- Job: the weatherproof upper body of an outdoor patrol robot, lifted off upward for service.
- Datum: the neck's vertical axis, at the shell's foot; x forward.
- Foot: stands on a sponge seal that follows an oval 642 mm long and 505 mm wide, from x = −320 to 322.
- Top: lies on a flat plate 400 mm up, with M6 threads at (±55, ±88). Six screw heads on a 110 mm circle stand on that plate round the neck. A cover seals from 146 mm diameter outward.
- Sides: an M5 screw at x = 27, 104 mm up, on each side.
- Computers and fans behind the back need an opening about 200 × 270 mm, from 52 mm up, with a screwed hatch over it.
- Loudspeakers face the chest, their cones centred 86 mm up; the grille over them is centred at 94 mm. A camera, lamp and microphone sit in front at 327 mm, and a camera and microphone on each side at 355 mm.
- Load: a 300 N shove; stops inside catch the wall at chest height.
- Rain, sun, −20 °C.
- 20 a year.

A double-curved shell 400 mm tall, 20 times a year, suits vacuum forming: one plug, no press tool. ASA stands sun and takes paint.

The shape helps the process. The body narrows from 642 × 505 mm at the foot to about 292 × 346 mm at the shoulders, so the sides lean by 7° or more and the shell lifts off the plug. Such a deep draw thins the sheet. I start from 1/4 inch to end near 3 mm, and the shoulders get a 10 mm radius.

The neck hole is 140 mm. It clears the ring of screw heads and stays inside the cover's seal. Four screws hold the top and one holds each side.

The rear opening has 20 mm corners, and six holes beside it take rubber well nuts for the hatch. Sound leaves through ten 24 mm holes, which keep more of the chest wall than one large cut-out. Openings are routed and holes drilled in a jig after forming.

CAD program (build123d, mm):

```python
"""Torso.

x is forward and z up, from the floor midway between the robot's axles; the brief's datum lies at x = -105, z = 863.
"""

import math
from bisect import bisect
from functools import cache
from build123d import *

SIDES = (1, -1)
PAN_X = -105
WALL = 3
BELT = (-590, 30, 600, 356, 3.6, 3)
BAND = [(0, *BELT), (1000, *BELT)]
DECK = [(590, -533, -90, 520, 282, 3.1, 2.6), (650, -530, -90, 499, 277, 3, 2.6), (690, -528, -95, 475, 273, 2.6, 2.6), (742, -522, -100, 418, 268, 2.3, 2.6), (800, -490, -110, 322, 261, 2.4, 2.6), (860, -428, -115, 220, 253, 2.6, 2.6), (880, -408, -115, 190, 250, 2.6, 2.6)]
TORSO = [(840, -445, -115, 240, 256, 2.6, 2.6), (862, -426, -115, 218, 253, 2.6, 2.6), (917, -388, -120, 168, 246, 2.8, 2.6), (1000, -360, -125, 122, 233, 2.9, 2.7), (1100, -340, -130, 82, 216, 3, 2.8), (1190, -315, -130, 48, 197, 3, 2.8), (1240, -292, -130, 29, 184, 2.9, 2.8), (1266, -276, -130, 16, 173, 2.8, 2.8), (1280, -265, -130, 6, 165, 2.8, 2.8)]
TORSO_Z = 863
SHOULDER_Z = 1266
END_X = 538
NOSE_LINE = [(645, 627), (600, 505), (553, 378), (END_X, 222), (END_X, 100)]  # x, z down the nose
SHOULDER_R = 10
NECK_HOLE = 140
SIDE_SCREW_X, SIDE_SCREW_ZS = -78, {"Bonnet": 706, "Torso": 967}
SONAR_PITCH, SONAR_D, SONAR_Z = 26, 18, 553
FLANK_SONARS, TAIL_SONARS, NOSE_SONAR = (64, 121), (160, 200), (158, 484)  # bearings; y and z on the nose
POD_SCREW_Y = 31
POD_SCREW_Z = 680
POD_CABLE = (18, 726)
PANEL_HOLE, CONTROLS = 22.3, {"Call button": (788, 0), "Stop button": (815, 180), "Key switch": (815, 162), "Reset button": (815, 198)}  # z and bearing on the deck
RELEASE_Z = 345
DOCK_SENSOR_Z = 182
BEZEL_Z = 1190
BEZEL_CAMERA = (10, 26)
BEZEL_MICROPHONE = (-16, 26)
BEZEL_LAMP = (0, -21)
SIDE_CAMERA_Z = 1218
MICROPHONE_TURN, MICROPHONE_HOLE = 81.5, 14.3
GRILLE_Z = 957
SOUND_HOLES, SOUND_D = [(u, v) for u in (-60, -30, 0, 30, 60) for v in (-17, 17)], 24
HATCHES = {"Torso": (915, 1185, 100, 3), "Deck": (696, 776, 130, 2)}  # the service openings at the back: sill, lintel, half width, screws a side
HATCH_R = 20
HATCH_SCREW_OUT = 19
WELL_NUT_HOLE = 9.5
STAY_Y, STAY_Z = 40, 174
SHOULDER_SCREWS = (110, 176)
CONTACT_Y = 38
CONTACT_Z = 212
CLEAR = {3: 3.4, 4: 4.5, 5: 5.5, 6: 6.6, 8: 9, 10: 11}
X, Y, Z = Vector(1, 0, 0), Vector(0, 1, 0), Vector(0, 0, 1)
UP_FROM = (Align.CENTER, Align.CENTER, Align.MIN)


def at(point, way=Z, x_dir=None):
    """A place whose z points that way."""
    way = Vector(way).normalized()
    return Plane(Vector(point), x_dir=x_dir or (X if abs(way.X) < 1e-6 else Z.cross(way)), z_dir=way).location


def corners(length, width=None):
    return [(a * length / 2, b * (width or length) / 2) for a in SIDES for b in SIDES]


def rounded(points, radii=0, plane=Plane.XY):
    """The sketch of a polygon, with one radius for all corners or one for each."""
    radii = radii if isinstance(radii, (list, tuple)) else [radii] * len(points)
    turn = sum(a[0] * b[1] - a[1] * b[0] for a, b in zip(points, [*points[1:], points[0]]))
    face = Face(Wire.make_polygon([Vector(*p) for p in (points if turn > 0 else points[::-1])]))
    for point, radius in zip(points, radii):
        if radius:
            face = face.fillet_2d(radius, [min(face.vertices(), key=lambda v: math.dist((v.X, v.Y), point))])
    return plane * face


def oblong(x0, x1, y0, y1, radius=0, plane=Plane.XY):
    return rounded([(x0, y0), (x1, y0), (x1, y1), (x0, y1)], radius, plane)


def boss(points, d, height, way=Z, mode=Mode.ADD):
    """Round bosses that rise from the points."""
    with Locations(*[at(p, way) for p in points]):
        Cylinder(d / 2, height, align=UP_FROM, mode=mode)


def holes(points, d, depth, way=Z):
    """Holes that open at the points, toward way."""
    boss(points, d, depth, -Vector(way), Mode.SUBTRACT)


def level(points, z):
    return [(x, y, z) for x, y in points]


def blend(rows, z):
    """The row at height z, on a smooth curve through the given ones."""
    k = min(max(bisect([r[0] for r in rows], z) - 1, 0), len(rows) - 2)
    a, b = rows[k], rows[k + 1]
    h, t = b[0] - a[0], (z - a[0]) / (b[0] - a[0])
    near = lambda j: (rows[max(j - 1, 0)], rows[min(j + 1, len(rows) - 1)])
    rate = lambda j, i: (near(j)[1][i] - near(j)[0][i]) / (near(j)[1][0] - near(j)[0][0])
    return [(1 + 2 * t) * (1 - t) ** 2 * a[i] + t * (1 - t) ** 2 * h * rate(k, i) + t * t * (3 - 2 * t) * b[i] + t * t * (t - 1) * h * rate(k + 1, i) for i in range(1, 7)]


def spot(rows, z, turn):
    """The point of a skin at height z and bearing turn (degrees from the front)."""
    rear, widest, front, half, n_front, n_rear = blend(rows, z)
    c, s = math.cos(math.radians(turn)), math.sin(math.radians(turn))
    n, reach = (n_front, front - widest) if c > 0 else (n_rear, widest - rear)
    r = (abs(c) ** n + abs(s) ** n) ** (-1 / n)
    return Vector(widest + reach * r * c, half * r * s, z)


def outward(rows, z, turn):
    return (spot(rows, z, turn + 0.5) - spot(rows, z, turn - 0.5)).cross(spot(rows, z + 1, turn) - spot(rows, z - 1, turn)).normalized()


def on_skin(rows, z, turn):
    """The plane that touches a skin there, with z outward and y upward."""
    return Plane(at(spot(rows, z, turn), outward(rows, z, turn), Z.cross(outward(rows, z, turn))))


def ring(rows, z, inset=0):
    """The outline at height z of a surface that lies inset under a skin."""
    points = []
    for turn in range(180, 540, 6):
        n = outward(rows, z, turn)
        points.append(spot(rows, z, turn) - Vector(n.X, n.Y) * (inset / (1 - n.Z ** 2)))
    return Wire([Edge.make_spline(points, periodic=True, parameters=list(range(len(points) + 1)))])


def lofted(rows, inset, count):
    low, high = rows[0][0], rows[-1][0]
    return Solid.make_loft([ring(rows, low + (high - low) * k / (count - 1), inset) for k in range(count)])


@cache
def torso_skin(inset=0):
    return lofted(TORSO, inset, 23).split(Plane.XY.offset(SHOULDER_Z - inset), Keep.BOTTOM)


@cache
def torso_form(inset=0):
    skin = torso_skin(inset).solid()
    return skin.fillet(SHOULDER_R - inset, skin.faces().sort_by(Axis.Z)[-1].edges())


def nose_facet(y, z):
    """The plane of the nose's slope under the band."""
    (x0, z0), (x1, z1) = NOSE_LINE[1:3]
    return Plane((x0 + (x1 - x0) * (z - z0) / (z1 - z0), y, z), x_dir=Y, z_dir=(z0 - z1, 0, x1 - x0))


def sonar_planes(shell):
    if shell == "Nose":
        return [nose_facet(side * NOSE_SONAR[0], NOSE_SONAR[1]) for side in SIDES]
    turns = {"Left flank": FLANK_SONARS, "Right flank": [-t for t in FLANK_SONARS], "Tail": TAIL_SONARS}[shell]
    return [on_skin(BAND, SONAR_Z, turn) for turn in turns]


def hatch_screws(shell):
    """The planes that touch the skin beside a service opening."""
    rows, (sill, lintel, half, count) = {"Torso": TORSO, "Deck": DECK}[shell], HATCHES[shell]
    heights = [sill + 12 + (lintel - sill - 24) * k / (count - 1) for k in range(count)]
    bearing = lambda z, y: min((turn / 4 for turn in range(480, 960)), key=lambda turn: abs(spot(rows, z, turn).Y - y))
    return [on_skin(rows, z, bearing(z, side * (half + HATCH_SCREW_OUT))) for z in heights for side in SIDES]


def side_screws(shell):
    """The planes that touch the skin at a shell's left and right screw."""
    rows, z = {"Torso": TORSO, "Bonnet": DECK}[shell], SIDE_SCREW_ZS[shell]
    bearing = min((turn / 10 for turn in range(600, 1200)), key=lambda turn: abs(spot(rows, z, turn).X - SIDE_SCREW_X))
    return [on_skin(rows, z, side * bearing) for side in SIDES]


def controls_on(shell):
    return {name: on_skin(DECK, z, turn).location for name, (z, turn) in CONTROLS.items() if (turn == 0) == (shell == "Bonnet")}


def hatch_outline(shell, wider=0, taller=0):
    sill, lintel, half, _ = HATCHES[shell]
    return oblong(-half - wider, half + wider, sill - taller, lintel + taller, HATCH_R + taller, Plane.YZ.offset(-600))


def jig_holes(shell):
    """Holes that are drilled in a shell after forming, as place on the skin and diameter."""
    pattern = lambda plane, points, d: [(plane.location * Pos(u, v), d) for u, v in points]
    hatch = [(plane.location, WELL_NUT_HOLE) for plane in hatch_screws(shell)] if shell in HATCHES else []
    sides = [(plane.location, CLEAR[5]) for plane in side_screws(shell)] if shell in SIDE_SCREW_ZS else []
    controls = [(place, PANEL_HOLE) for place in controls_on(shell).values()]
    if shell == "Deck":
        return hatch + controls
    if shell == "Bonnet":
        pod = [(at((spot(DECK, POD_SCREW_Z, 0).X, side * POD_SCREW_Y, POD_SCREW_Z), X), CLEAR[5]) for side in SIDES]
        return sides + controls + pod + [(on_skin(DECK, POD_CABLE[1], 0).location, POD_CABLE[0])]
    if shell == "Torso":
        cameras = [(on_skin(TORSO, SIDE_CAMERA_Z, side * turn).location, d) for turn, d in ((90, PANEL_HOLE), (MICROPHONE_TURN, MICROPHONE_HOLE)) for side in SIDES]
        collar = pattern(bezel := on_skin(TORSO, BEZEL_Z, 0), [BEZEL_CAMERA, BEZEL_LAMP], 24) + pattern(bezel, [BEZEL_MICROPHONE], 16)
        return hatch + sides + cameras + collar + pattern(on_skin(TORSO, GRILLE_Z, 0), SOUND_HOLES, SOUND_D)
    found = [hole for plane in sonar_planes(shell) for hole in pattern(plane, [(side * SONAR_PITCH / 2, 0) for side in SIDES], SONAR_D + 0.2)]
    if shell == "Tail":
        found += [(at((-END_X, 0, z), -X), d) for z, d in ((RELEASE_Z, PANEL_HOLE), (DOCK_SENSOR_Z, CLEAR[10]))]
    way = {"Nose": 1, "Tail": -1}.get(shell)
    spots = [(STAY_Y, STAY_Z), (CONTACT_Y, CONTACT_Z)][:{1: 1, -1: 2, None: 0}[way]]
    return found + [(at((way * END_X, side * y, z), X * way), CLEAR[5]) for y, z in spots for side in SIDES]


def drill_shell(shell):
    add([place * Pos(0, 0, -18) * Solid.make_cylinder(d / 2, 30) for place, d in jig_holes(shell)], mode=Mode.SUBTRACT)


def shoulder_screws():
    return [(PAN_X + x, y) for x, y in corners(*SHOULDER_SCREWS)]


@cache
def make_torso():
    with BuildPart() as shell:
        add(torso_form())
        split(bisect_by=Plane.XY.offset(TORSO_Z))
        add(torso_form(WALL), mode=Mode.SUBTRACT)
        chamfer(shell.faces().sort_by(Axis.Z)[0].outer_wire().edges(), 0.5)
        holes([(PAN_X, 0, SHOULDER_Z)], NECK_HOLE, 10)
        holes(level(shoulder_screws(), SHOULDER_Z), CLEAR[6], 10)
        extrude(hatch_outline("Torso"), 400, mode=Mode.SUBTRACT)
        drill_shell("Torso")
    return shell.part


result = make_torso()
```
